- The foot of a bracket that holds a gripper beside a robot's wrist.
- Datum: the wrist's axis, on the foot's upper face; X points to the gripper.
- Above it is a disc 63 mm across with a spigot, 23.96 mm wide and 4 mm long, that enters the foot. A 6 mm pin at X = −25 reaches 5 mm down.
- Four M6 screws come from below on a 50 mm circle, at 45° to X. Their heads are 10.5 mm wide.
- An upright web, 63 mm wide and 5 mm thick, stands on the foot from X = 43 to 48. A tenon in its middle, 25 mm wide, reaches 5 mm down.
- Load: 49 N at X = 125, and 28 N m about the axis in either direction.
- Wiped daily. 3,000 a year, with no press tool.

A flat plate does this job, so it is laser cut from 5 mm 5052-H32, which needs no tool, welds well and resists wiping. Five millimetres also matches the tenon's length, so the weld there can be ground flush.

Where the web stands, the load bends it with 49 × (125 − 43) = 4.0 N m. Over the 37.8 × 5 mm beside the tenon that is 26 MPa, which leaves room for swings and for metal softened by the weld.

The outline is round about the screws and runs straight to X = 48, under the whole web. A notch of 25.2 × 5 mm at its end takes the tenon and places the web for welding.

The laser leaves a 16 mm eye, which is then bored to 24 mm to centre on the spigot. Since the spigot centres, the pin need only stop rotation: it gets a slot 6.04 mm wide, with 1 mm of freedom along X. A laser can't hold that width, so the slot is milled in the same clamping as the eye is bored.

A hand wipes the foot daily, and a plain cut plate would meet it with sharp edges and square corners all round. So the outer edges are broken by 0.5 mm once the weld is ground. Only against the web does the plate stay square, for the weld. The web's upright edges and its tenon's lower edge carry the foot's edges on, so the web's designer is asked to break them by the same 0.5 mm.

CAD program (FreeCAD, mm):

```python
"""Gripper bracket. Foot of the welded Z that sets the gripper beside the wrist. The disc's spigot centres it, and the pin clocks it in a slot. Drawn up from its lower face: the brief's datum lies at Z = 5."""

import math
import FreeCAD as App
import Part
from FreeCAD import Vector

LEAD_IN = 0.5  # also breaks the outer edges
PILOT_PLAY = 0.04
CLEARANCE = {2: 2.4, 2.5: 2.9, 3: 3.4, 4: 4.5, 5: 5.5, 6: 6.6, 8: 9}
PIN_SLOT = 2
TOOL_BOSS_D = 63
TOOL_BOLTS = 50
TOOL_PIN = 6
BRACKET = 5
BRACKET_WEB = 43
TENON, TENON_PLAY = 25, 0.2  # the web's tenons


def sin(angle):
    return math.sin(math.radians(angle))


def cos(angle):
    return math.cos(math.radians(angle))


def polar(r, angle):
    return r * cos(angle), r * sin(angle)


def bolt_circle(count, d):
    """Evenly spaced points, half a step off the X axis."""
    return [polar(d / 2, 180 / count + 360 * k / count) for k in range(count)]


def holes(points, d, depth):
    """Cutters for holes up from the lower face."""
    return [Part.makeCylinder(d / 2, depth, Vector(x, y, 0)) for x, y in points]


TOOL_PIN_POINT = (-TOOL_BOLTS / 2, 0)
RISER_EYE = 24


def bracket_leaf(reach):
    """Outline of the bracket's foot: round about its four screws, and notched at X = reach for the web's tenon."""
    r = TOOL_BOSS_D / 2
    notch = (TENON + TENON_PLAY) / 2
    arc = Part.Arc(Vector(0, r, 0), Vector(-r, 0, 0), Vector(0, -r, 0)).toShape()
    sides = Part.makePolygon([
        Vector(0, -r, 0),
        Vector(reach, -r, 0),
        Vector(reach, -notch, 0),
        Vector(reach - BRACKET, -notch, 0),
        Vector(reach - BRACKET, notch, 0),
        Vector(reach, notch, 0),
        Vector(reach, r, 0),
        Vector(0, r, 0),
    ])
    return Part.Face(Part.Wire([arc] + sides.Edges))


reach = BRACKET_WEB + BRACKET
foot = bracket_leaf(reach).extrude(Vector(0, 0, BRACKET))

# The outer edges are broken once the weld is ground: first the upper ones, after which the plate is made square again under the web
upper = [e for e in foot.Edges if e.CenterOfMass.z > BRACKET - 0.01 and e.CenterOfMass.x < BRACKET_WEB - 1]
foot = foot.makeChamfer(LEAD_IN, upper)
notch = (TENON + TENON_PLAY) / 2
width = TOOL_BOSS_D / 2 - notch
foot = foot.multiFuse([
    Part.makeBox(BRACKET, width, BRACKET, Vector(BRACKET_WEB, y, 0)) for y in (-TOOL_BOSS_D / 2, notch)
]).removeSplitter()

# Then the lower ones and the two upright corners, but not the notch's
lower = [
    e for e in foot.Edges
    if e.CenterOfMass.z < 0.01 and (e.CenterOfMass.x < 0 or abs(e.CenterOfMass.y) > TENON / 2 + 1)
]
upright = [
    e for e in foot.Edges
    if e.CenterOfMass.x > reach - 0.01 and abs(e.CenterOfMass.y) > TOOL_BOSS_D / 2 - 0.01
]
foot = foot.makeChamfer(LEAD_IN, lower + upright)

x, y = TOOL_PIN_POINT
r = (TOOL_PIN + PILOT_PLAY) / 2
half = PIN_SLOT / 4
a, b = Vector(x - half, y - r, 0), Vector(x + half, y - r, 0)
c, d = Vector(x + half, y + r, 0), Vector(x - half, y + r, 0)
slot = Part.Face(Part.Wire([
    Part.LineSegment(a, b).toShape(),
    Part.Arc(b, Vector(x + half + r, y, 0), c).toShape(),
    Part.LineSegment(c, d).toShape(),
    Part.Arc(d, Vector(x - half - r, y, 0), a).toShape(),
])).extrude(Vector(0, 0, BRACKET))

screws = holes(bolt_circle(4, TOOL_BOLTS), CLEARANCE[6], BRACKET)
eye = holes([(0, 0)], RISER_EYE, BRACKET)
result = foot.cut(screws + eye + [slot])
Part.show(result)
```
